A drone's hydrogen cylinder ends in a regulator whose 34 mm neck passes aft through a 37 mm hole in a 6 mm plywood bulkhead; the regulator's body already stops it from moving aft. Design the catch that keeps it from sliding forward under 310 N, or from turning, yet comes off from above, between two plates that stand 44 mm apart astride the neck's axis, when the cylinder is changed. Directly behind the bulkhead the neck has two upright flats 26 mm apart, in a groove that leaves 4.3 mm; one M4 screw comes through the bulkhead from the front, 11 mm to the right of the neck's axis and 85 above it, and 40 aircraft are built a year.

The groove asks for a flat plate that drops over the two flats. I laser-cut it from 4 mm 6061-T6, leaving 0.3 mm of play in the groove.

The slot is 26.3 mm wide, so the flats keep the cylinder from turning, and it is open at the bottom, so the fork lifts straight off. Outside, the fork is 42 mm wide. That reaches past the bulkhead's 37 mm hole, and a forward pull presses the plate against the wood, not against the screw.

The neck bears on each prong over a segment of about 57 mm². With 310 N on both, the pressure is 2.7 MPa, far below what the aluminium bears.

A 14 mm stem rises to the screw, which keeps the fork from lifting and from turning with the neck. Its M4 thread is tapped in the plate itself, so there is no loose nut behind the bulkhead to hold or lose.

The model, in build123d:

```python
"""Neck fork. Drops over the regulator's two flats behind the bulkhead: the cylinder can then neither slide nor turn.
x runs to the right, y up and z aft; the origin lies 267 below the neck's axis, on the bulkhead's rear face."""

from build123d import *

TANK_Z = 267
NECK_D = 34
NECK_FLATS = 26
FORK_T, FORK_W, FORK_STEM, FORK_SCREW = 4, 42, 14, (11, 352)
CUT = Mode.SUBTRACT


def patch(x0, x1, y0, y1, radius=0, mode=Mode.ADD):
    """A rectangle by its edges, in the open sketch."""
    with Locations(((x0 + x1) / 2, (y0 + y1) / 2)):
        if radius:
            RectangleRounded(abs(x1 - x0), abs(y1 - y0), radius, mode=mode)
        else:
            Rectangle(abs(x1 - x0), abs(y1 - y0), mode=mode)


def eyes(places, d):
    with Locations(*places):
        Circle(d / 2, mode=CUT)


y, z = FORK_SCREW
with BuildPart() as fork:
    with BuildSketch():
        patch(-FORK_W / 2, FORK_W / 2, TANK_Z - NECK_D / 2, TANK_Z + NECK_D / 2 + 12, 3.5)
        patch(y - FORK_STEM / 2, y + FORK_STEM / 2, TANK_Z, z + FORK_STEM, 5)
        patch(-NECK_FLATS / 2 - 0.15, NECK_FLATS / 2 + 0.15, TANK_Z - NECK_D, TANK_Z + NECK_D / 2 + 2, 6, CUT)
        eyes([FORK_SCREW], 4)
    extrude(amount=FORK_T)

result = fork.part
```
